- **Job:** floor plate of a robot's pedestal. It spreads the robot's load over a concrete block 1,200 mm square.
- **Datum:** the pedestal's axis.
- **Welded on top:** a column, 400 mm outside and 376 inside. Four ribs 30 mm thick, at 0°, 90°, 180° and 270°, run from the column to radius 490. A small post has its outermost corner at radius 482.
- **Floor:** eight M20 anchors on a 250 mm circle, the first at 22.5°.
- **Load:** 800 kg in all, and an overturning moment of 7,840 N m for an instant.
- **Moving neighbour:** a sleeved water tube, coiled at radius 482, sags onto the plate and slides across its rim.
- **Environment:** constant spray with garnet.
- **Number:** 150 a year.

The ribs set the size. Their toes end at radius 490, so a 1,000 mm disc leaves 10 mm beyond them and stays well inside the block.

I take tilting about the line between two rib toes, 490 × cos 45° = 346 mm from the axis. The weight resists with 800 × 9.81 × 0.346 = 2,715 N m. The other 5,125 N m give 5,125 / (8 × 0.346) = 1.9 kN an anchor on average, which is light work for M20.

The plate is 40 mm of S235, which welds readily to column and ribs. At about 245 kg it also puts weight low down. A plain disc needs no tooling, so it is plasma cut. The eight 22 mm anchor holes are drilled. They end at radius 136, which leaves 52 mm to the column's inside for washers and a spanner.

A 5 mm bevel round the upper rim lets the tube slide over without catching. Paint follows welding.

The model, in CadQuery:

```python
"""Pedestal foot."""

import cadquery as cq

CLEARANCE = {3: 3.4, 4: 4.5, 5: 5.5, 6: 6.6, 8: 9, 10: 11, 12: 13.5, 16: 17.5, 20: 22}

FOOT_D = 1000
PLATE = 40
FOOT_EDGE = 5

foot = (
    cq.Workplane("XY")
    .circle(FOOT_D / 2)
    .extrude(PLATE)
    .faces(">Z")
    .edges()
    .chamfer(FOOT_EDGE)
)

# floor anchors inside the column
foot = (
    foot.faces(">Z")
    .workplane()
    .polarArray(125, 22.5, 360, 8)
    .hole(CLEARANCE[20])
)

result = foot
```
